- Carries 5.2 A at 230 V in a snap thermostat. One design serves two places, 5.0 mm apart face to face in a clamped stack: the front one holds the fixed contact, the rear one feeds the bimetal blade and stops its travel.
- Datum: the stack's axis. A 6.35 mm square bush passes through, between clamping rings of 11 mm diameter.
- At 31.3 mm: in front, a contact rivet with a 1.6 mm shank; behind, the 2.4 mm tail of the moving contact lands.
- Must pass through the front arm: a 2 mm ceramic pin at 20 mm. Through the rear arm: spring legs up to 4.9 mm wide, between 21 and 29 mm, and a housing key 6.1 mm wide at 15 mm.
- Each arm takes a latching 6.3 x 0.8 push-on receptacle. The two receptacles must stand clear of each other.
- The housing wall is 34.9 mm along the arm, its floor 13.9 mm below the axis.
- Closing force about 0.15 N, estimated.
- 40,000 a year.

One outline has to work in front and behind, so I make a flat brass stamping that can be turned over. Its tab leaves the stack at 25° to the arm's axis. With one arm turned over, the two tabs point 50° apart and the receptacles clear each other.

The strip is 0.8 mm thick because the tab must be. The tab is 6.3 mm wide, ends 17 mm from the axis and has a 1.7 mm hole for the receptacle's latch. Nickel plating protects that joint.

A 6.4 mm window lets the pin or the spring legs through and takes the housing key, which stops the rear arm turning. Two rails of 2.8 mm remain: 2 x 2.8 x 0.8 = 4.5 mm², or 1.2 A/mm². Under the closing force the arm bends 0.15 x 25.8³ / (3 x 110,000 x 0.24) = 0.03 mm.

The 1.6 mm hole at 31.3 mm takes the contact's shank in front. Behind, the 2.4 mm tail lands on its rim. The arm ends at 34 mm, 0.9 mm from the wall.

CAD program (OpenSCAD, mm):

```openscad
// Contact arm. In front it carries the fixed contact; turned over, behind, it feeds the blade and stops it.

$fn = 96;

LEAF_W = 12;
// IEC 61210 tab 6.3 x 0.8
TAB_W = 6.3;
ARM_T = 0.8;
TAB_REACH = 17;
TAB_ANGLE = 25;
DETENT_D = 1.7;
DETENT_BACK = 4.3;
SPACER_D = 11;
SQUARE = 6.5;
SQUARE_R = 0.6;
WINDOW_W = 6.4;
WINDOW_R = 0.5;
U_ROOT = SPACER_D / 2;
U_WINDOW = 29.2;
U_CONTACT = 31.3;
U_END = 34;
SHANK_HOLE = 1.6;
eps = 0.01;

function unit(v) = v / norm(v);

function turned(x, y, angle) =
    [x * cos(angle) - y * sin(angle), x * sin(angle) + y * cos(angle)];

// Points of the arc that rounds corner p, between its neighbours.
function rounded(before, p, after, radius) =
    let (
        a = unit(before - p),
        b = unit(after - p),
        half = acos(a * b) / 2,
        centre = p + unit(a + b) * radius / sin(half),
        from = p + a * radius / tan(half) - centre,
        start = atan2(from.y, from.x),
        sweep = (180 - 2 * half) * sign(a.y * b.x - a.x * b.y),
        steps = ceil($fn * abs(sweep) / 360)
    )
    [for (i = [0 : steps])
        let (angle = start + sweep * i / steps)
        centre + radius * [cos(angle), sin(angle)]];

// A polygon of [x, y, corner radius].
module outline(corners) {
    n = len(corners);
    xy = [for (c = corners) [c.x, c.y]];
    polygon([
        for (i = [0 : n - 1])
            each rounded(xy[(i + n - 1) % n], xy[i], xy[(i + 1) % n], corners[i][2])
    ]);
}

module rounded_square(size, radius) {
    offset(r = radius) offset(delta = -radius) square(size, center = true);
}

TAB = [
    for (c = [
        [U_ROOT, -TAB_W / 2, 0.5],
        [TAB_REACH, -TAB_W / 2, 1],
        [TAB_REACH, TAB_W / 2, 1],
        [U_ROOT, TAB_W / 2, 0.5]
    ])
        concat(turned(c.x, c.y, 180 + TAB_ANGLE), [c[2]])
];
ARM = [
    [U_END, -LEAF_W / 2, 2],
    [U_END, LEAF_W / 2, 2],
    [TAB[0].x, LEAF_W / 2, 4.5],
    each TAB,
    [-2, -LEAF_W / 2, 2]
];
DETENT_AT = turned(TAB_REACH - DETENT_BACK, 0, 180 + TAB_ANGLE);

module arm_window() {
    translate([(U_ROOT + U_WINDOW) / 2, 0])
        rounded_square([U_WINDOW - U_ROOT, WINDOW_W], WINDOW_R);
}

// The square hole keys the arm on the stack bush.
module stack_hole() {
    rounded_square([SQUARE, SQUARE], SQUARE_R);
}

module arm() {
    difference() {
        linear_extrude(ARM_T) outline(ARM);
        translate([0, 0, -eps]) linear_extrude(ARM_T + 2 * eps) {
            stack_hole();
            arm_window();
            translate([U_CONTACT, 0]) circle(d = SHANK_HOLE);
            translate(DETENT_AT) circle(d = DETENT_D);
        }
    }
}

arm();
```
